Sixty hospital robots a year need a cover for one end of the base. It is knocked by beds, wiped with disinfectant and lit by UV lamps above.

Datum: base centre, on the floor; this end is at −y.
- Side panels adjoin at y = −168, outer faces at x = ±325. A hood begins at z = 311, with its foot at y = −358.
- Threads: M4 in welded frame flanges at x = ±323.5, y = −179, z = 71 and 167; M4 in a plate at z = 308.5, at x = −200, 0 and 200, y = −344.
- Front face: a camera housing 99 × 34 at z = 245.5, a service opening 170 × 90 at z = 142 with a screwed-on panel.
- Six signal lights, visible from front, corners and sides.
- Reachable from above: a 22 mm button; sockets with barrels of 18, 18 and 21 mm.
- Castors sweep 69 mm round (±232, −270).
- Floor clearance at least 40 mm.

Flat faces suit this volume: no tool is needed, and steel stands both knocks and UV. The cover is 1.5 mm DC01, laser cut and bent, with the open seams at the shoulder and hem welded and dressed before powder coating.

The front wall turns through two corners, cut off by 53 × 53 mm so that they sweep less when the robot turns, and runs back along both sides to the neighbouring panels. From z = 275 the shoulder leans in 32 mm and meets the hood's foot. That slope faces a standing user, so the button and the three sockets sit there.

A 24 mm lip at the top rests on the plate and takes three screws. Below z = 62 the wall leans in 12 mm at 45 degrees. This hem stiffens the free edge, ends 50 mm above the floor and stays clear of the castors.

Screw holes are 6 mm for M4, which gives 1 mm each way for the welded frame. Clinch nuts hold the panel and the sockets, since 1.5 mm sheet is too thin to tap.

The model, in build123d:

```python
"""Front cover."""

from functools import cache
from math import radians, tan
from build123d import *

SKIN = 1.5
SEAM = 0.5
HALF_W, FRONT_Y, CORNER = 325, -390, 53
SIDE_END_Y = 336
REAR_Y, REAR_HALF = 422, 200
HEM_Z, HEM = 62, 12  # below this crease the covers lean in at 45 degrees
SHOULDER_Z, BELT_Z, SHOULDER_IN = 275, 310, 32
SPLIT_Y = 168
TOP_LIP = 24
COVER_SCREW_Y = 179
SCREW_LOW = 71
SCREW_HIGH = 167
COVER_HOLE = 6  # under a flanged M4 head: 1 mm each way for the welded frame
LIP_SCREWS = [(x, -344) for x in (-200, 0, 200)]
LENS_Z, LENS_H, LENS_R = 235.5, 33, 3
SIDE_LENS, SIDE_LENS_Y, CORNER_LENS = 116, 251, 46
FRONT_LENS_X, FRONT_LENS = 190, (-97, -69, -52, 58)
LENS_PLAY = 0.3
PANEL_Z = 142
PANEL_SCREWS, PANEL_WINDOW = (188, 86), (170, 90)
BEZEL_Z = 245.5
BEZEL_BODY = (99, 34)
BUTTON_X, BUTTON_HOLE = -114, 22.3  # panel hole of IEC 60947-5-1
DATA_X, PENDANT_X, CHARGE_X = 118, 154, 216
SMALL_SOCKET, LARGE_SOCKET = (30, 23, 18), (33, 26, 21)  # flange, screws apart, barrel
CLINCH_HOLE = {3: 4.2, 4: 5.4, 6: 8.7, 8: 10.5}
CUT = Mode.SUBTRACT


def grid(dx, dy, centre=(0, 0)):
    """The corners of a rectangle."""
    return [(centre[0] + i * dx / 2, centre[1] + j * dy / 2) for i in (-1, 1) for j in (-1, 1)]


def both(half):
    """An outline from its right half."""
    return [*half, *((-p[0], *p[1:]) for p in reversed(half))]


def outline(points, radius=0, plane=Plane.XY):
    """A sketch of straight sides, with rounded corners."""
    with BuildSketch(plane) as sketch:
        area = sum(a[0] * b[1] - a[1] * b[0] for a, b in zip(points, points[1:] + points[:1]))
        Polygon(*(points if area > 0 else points[::-1]), align=None)
        if radius:
            fillet(sketch.vertices(), radius)
    return sketch.sketch


def window(width, height, radius, points=((0, 0),), plane=Plane.XY, turn=0):
    """A sketch of rounded rectangles."""
    with BuildSketch(plane) as sketch:
        with Locations(*points):
            RectangleRounded(width, height, radius, rotation=turn)
    return sketch.sketch


def circles(diameter, points=((0, 0),), plane=Plane.XY):
    """A sketch of round holes."""
    with BuildSketch(plane) as sketch:
        with Locations(*points):
            Circle(diameter / 2)
    return sketch.sketch


def pierce(sketch, depth=8):
    """Cuts a sketch through the wall that it lies on."""
    extrude(sketch, amount=depth, both=True, mode=CUT)


def sides(corners):
    return list(zip(corners, corners[1:] + corners[:1]))


def folded(facets, thickness, inside, beside=(), radius=None, relief=0):
    """Sheet metal from the flat facets of its outer face. Each facet is bent from the first one before it that it meets,
    at an inner radius of one thickness unless another is given; its other shared edges are weld seams, and those with the facets beside are open seams.
    relief: each bend stops so far short of its corners."""
    radius = radius or thickness
    loops = [[Vector(p) for p in facet] for facet in (*facets, *beside)]
    normal = lambda loop: sum((a.cross(b) for a, b in sides(loop)), Vector()).normalized()
    same = lambda e, f: (e[0] - f[0]).length + (e[1] - f[1]).length < 1e-3
    if normal(loops[0]).dot(loops[0][0] - Vector(inside)) < 0:
        loops[0].reverse()
    setback, bends = {}, []
    for k, loop in enumerate(loops[1:], 1):
        before = [(j, m, edge) for j in range(k) for m, edge in enumerate(sides(loops[j]))]
        if any(same(edge, own) for _, _, edge in before for own in sides(loop)):
            loop.reverse()
        shared = [(j, m, n, edge) for j, m, edge in before for n, own in enumerate(sides(loop)) if same(edge, own[::-1])]
        for count, (j, m, n, (a, b)) in enumerate(shared):
            way, angle = (b - a).normalized(), normal(loops[j]).get_angle(normal(loop))
            convex = normal(loops[j]).cross(normal(loop)).dot(way) > 0
            bent = count == 0 and k < len(facets)
            setback[j, m] = setback[k, n] = tan(radians(angle / 2)) * (radius * bent + thickness * convex) + (0 if bent else 0.1 if k < len(facets) else SEAM)
            if bent:
                bends.append((j, m, k, n, way, angle, convex))
    flats = []
    for k, loop in enumerate(loops[:len(facets)]):
        inward = [normal(loop).cross(b - a).normalized() for a, b in sides(loop)]
        flats.append([])
        for n, corner in enumerate(loop):
            u, v, du, dv = inward[n - 1], inward[n], setback.get((k, (n - 1) % len(loop)), 0), setback.get((k, n), 0)
            flats[k].append(corner + ((u - v * u.dot(v)) * du + (v - u * u.dot(v)) * dv) / (1 - u.dot(v) ** 2))
    solids = [Solid.extrude(Face(Wire.make_polygon(flat)), normal(flat) * -thickness) for flat in flats]
    for j, m, k, n, way, angle, convex in bends:
        (a, b), (d, c), out = sides(flats[j])[m], sides(flats[k])[n], normal(flats[j])
        a, b = a + way * (max(0, (c - a).dot(way)) + relief), b + way * (min(0, (d - b).dot(way)) - relief)
        section = Face(Wire.make_polygon([a, b, b - out * thickness, a - out * thickness]))
        solids.append(Solid.revolve(section, angle, Axis(a - out * (radius + thickness), way) if convex else Axis(a + out * radius, -way)))
    return solids[0].fuse(*solids[1:], tol=1e-4).clean()


def band(low, high):
    """The facets between two rows of corners."""
    return [[a, b, d, c] for a, b, c, d in zip(low, low[1:], high, high[1:])]


def plan(inset=0):
    """The four corners of the base's right side, from the front to the rear, moved in by inset."""
    slant = Vector(REAR_HALF - HALF_W, REAR_Y - SIDE_END_Y).get_angle(Vector(0, 1))
    front, side, rear = (inset * tan(radians(a / 2)) for a in (45, slant, 90 - slant))
    return [(HALF_W - CORNER - front, FRONT_Y + inset), (HALF_W - inset, FRONT_Y + CORNER + front),
            (HALF_W - inset, SIDE_END_Y - side), (REAR_HALF - rear, REAR_Y - inset)]


def front_row(inset, z):
    return both([(x, y, z) for x, y in ((HALF_W - inset, -SPLIT_Y - SEAM), *plan(inset)[1::-1])])


def from_middle(facets):
    """Five facets in the order of their bends."""
    return [facets[k] for k in (2, 1, 3, 0, 4)]


def facing(origin, out):
    """The plane of a cover's outer face: x level, z outward."""
    return Plane(origin, Vector(0, 0, 1).cross(Vector(out)), out)


def wall_between(a, b, z):
    """The planes of the right and left wall between two corners of the plan."""
    return [facing((s * (a[0] + b[0]) / 2, (a[1] + b[1]) / 2, z), (s * (b[1] - a[1]), a[0] - b[0], 0)) for s in (1, -1)]


FRONT = facing((0, FRONT_Y, 0), (0, -1, 0))
FLANKS = [Plane.YZ.offset(HALF_W), Plane.YZ.offset(-HALF_W)]
BROW = facing((0, FRONT_Y + SHOULDER_IN / 2, (SHOULDER_Z + BELT_Z) / 2), (0, SHOULDER_Z - BELT_Z, SHOULDER_IN))
FRONT_LENSES = [facing((s * FRONT_LENS_X, FRONT_Y, LENS_Z), (0, -1, 0)) for s in (1, -1)]
CORNER_LENSES = wall_between(*plan()[:2], LENS_Z)
FLANK_LENSES = [facing((s * HALF_W, y, LENS_Z), (s, 0, 0)) for y in (-SIDE_LENS_Y, SIDE_LENS_Y) for s in (1, -1)]
SOCKETS = [(DATA_X, SMALL_SOCKET), (PENDANT_X, SMALL_SOCKET), (CHARGE_X, LARGE_SOCKET)]
MIDDLE = (0, 0, 150)


def front_lens_outline(side, play=0, plane=Plane.XY):
    tip, step, rise, end = FRONT_LENS
    low, high = -LENS_H / 2 - play, LENS_H / 2 + play
    corners = [(tip - play, low), (end + play, low), (end + play, high), (rise - play / 2, high), (step - play / 2, play), (tip - play, play)]
    return outline([(side * x, y) for x, y in corners], LENS_R, plane)


def lens_window(length, plane):
    return window(length + 2 * LENS_PLAY, LENS_H + 2 * LENS_PLAY, LENS_R, plane=plane)


def bezel_window(plane, height=BEZEL_BODY[1], z=0):
    return window(BEZEL_BODY[0] + 0.6, height + 0.6, 4, [(0, z)], plane)


@cache
def make_front_cover():
    hem, knee, belt = front_row(0, HEM_Z), front_row(0, SHOULDER_Z), front_row(SHOULDER_IN, BELT_Z)
    lip = [*belt[2:4], *((x * 0.9, y + TOP_LIP, z) for x, y, z in belt[3:1:-1])]
    with BuildPart() as cover:
        add(folded([*from_middle(band(hem, knee)), *band(knee, belt), *band(hem, front_row(HEM, HEM_Z - HEM)), lip], SKIN, MIDDLE))
        for side, plane in zip((1, -1), FRONT_LENSES):
            pierce(front_lens_outline(side, LENS_PLAY, plane))
        for plane in CORNER_LENSES:
            pierce(lens_window(CORNER_LENS, plane))
        for plane in FLANK_LENSES[:2]:
            pierce(lens_window(SIDE_LENS, plane))
        pierce(bezel_window(FRONT, z=BEZEL_Z))
        pierce(window(*PANEL_WINDOW, 6, [(0, PANEL_Z)], FRONT))
        pierce(circles(CLINCH_HOLE[3], grid(*PANEL_SCREWS, (0, PANEL_Z)), FRONT))
        pierce(circles(BUTTON_HOLE, [(BUTTON_X, 0)], BROW), 2)
        for x, (_, screws, barrel) in SOCKETS:
            pierce(circles(barrel + 0.5, [(x, 0)], BROW), 2)
            pierce(circles(CLINCH_HOLE[3], grid(screws, screws, (x, 0)), BROW), 2)
        for plane in FLANKS:
            pierce(circles(COVER_HOLE, [(-COVER_SCREW_Y, SCREW_LOW), (-COVER_SCREW_Y, SCREW_HIGH)], plane))
        pierce(circles(COVER_HOLE, LIP_SCREWS, Plane.XY.offset(BELT_Z)))
    return cover.part


result = make_front_cover()
```
